Needed: a seal between a vacuum beam and its end cap, at 30 kPa below atmosphere, indoors at 5 to 40 °C.

- The cap has a groove 2.7 mm wide. With the cap home, 1.5 mm is left between groove floor and beam.
- Datum: cap's inner face, mid-width, underside. The groove's middle runs across at z 2.4, up at x ±53.8, inward at z 38.15 to x ±38, and up to z 47.5.
- There it turns off the face and follows the sides and tip of a tongue, 66 mm wide and 18 mm long, at z 47.5.
- The tongue slides into a notch with 0.15 mm play a side. The seal must stay in its groove meanwhile.
- The cap may be removed for service and refitted.
- Two go in each gripper, 1,200 a year.

The path leaves the face and turns round a tongue, so a flat gasket cannot follow it, and a cut cord would need a joint. I mould one closed loop in nitrile of 60 Shore A, already bent to shape.

A 2 mm cord in 1.5 mm of height is squeezed 25%. Its section of 3.1 mm² fills 78% of the 4.05 mm² groove, which leaves the rubber room to spread.

The cord is narrower than the groove and would fall out while the cap is handled. Eight pips, 1 mm thick and 2.9 mm long, cross it on the face run and grip the 2.7 mm groove by 0.2 mm. The tongue run needs none, because the loop hugs the tongue. The gasket is greased before the tongue slides in.

CAD program (build123d, mm):

```python
"""Cap gasket. In the cap's coordinates."""

from build123d import *

WIDTH = 130
HEIGHT = 50
SLOT_DEEP = 9.7
WALL = 3
SHOULDER_T = 3.5
ROOF_T = 5
CHAMBER_X = WIDTH / 2 - SLOT_DEEP - WALL
SHOULDER_Z = HEIGHT - SLOT_DEEP - SHOULDER_T
TONGUE_W = 66
TONGUE_L = 18
TONGUE_R = 2  # the notch keeps its cutter's radius
TONGUE_GAP = 0.15
NOTCH_LEAD = 2  # the notch's mouth is rounded to lead the gasket in
NOTCH_W = TONGUE_W + 2 * TONGUE_GAP
NOTCH_L = TONGUE_L + TONGUE_GAP
CORD_D = 2
GROOVE_W, GROOVE_DEEP = 2.7, 1.5
CORD_X, CORD_LOW, CORD_HIGH = CHAMBER_X + WALL / 2, 2.4, SHOULDER_Z + GROOVE_W / 2
CORD_Z = HEIGHT - ROOF_T / 2
EAR_X, EAR_END = 38, 35.6
CORD_R, EAR_R = 3, 2
PIP_D, PIP_L = 1, 2.9
PIPS = [(sx * x, z, across) for sx in (-1, 1) for x, z, across in ((15, CORD_LOW, 0), (45, CORD_LOW, 0), (CORD_X, 20, 90), (45, CORD_HIGH, 0))]


def both_sides(half):
    """The corners of a symmetric outline from those of its right half."""
    return half + [(-c[0], *c[1:]) for c in reversed(half)]


CORD_IN = GROOVE_DEEP / 2
FACE_RUN = both_sides([(EAR_END, CORD_Z), (EAR_X, CORD_Z, EAR_R), (EAR_X, CORD_HIGH, CORD_R), (CORD_X, CORD_HIGH, CORD_R), (CORD_X, CORD_LOW, CORD_R)])
TONGUE_RUN = both_sides([(EAR_END, -CORD_IN), (NOTCH_W / 2 - CORD_IN, -CORD_IN, NOTCH_LEAD + CORD_IN), (NOTCH_W / 2 - CORD_IN, NOTCH_L - CORD_IN, TONGUE_R - CORD_IN)])


def line_through(corners):
    """An open line from corners; all but its ends have a radius."""
    with BuildLine() as line:
        FilletPolyline(*[c[:2] for c in corners], radius=[c[2] for c in corners[1:-1]])
    return line.wire()


runs = [Plane.XZ.offset(CORD_IN) * line_through(FACE_RUN), Plane.XY.offset(CORD_Z) * line_through(TONGUE_RUN)]
with BuildPart() as gasket:
    for run in runs:
        with BuildSketch(Plane(run @ 0, z_dir=run % 0)):
            Circle(CORD_D / 2)
        sweep(path=run)
    with Locations(*[Pos(x, -CORD_IN, z) * Rot(0, across, 0) for x, z, across in PIPS]):
        Cylinder(PIP_D / 2, PIP_L)

result = gasket.part
```
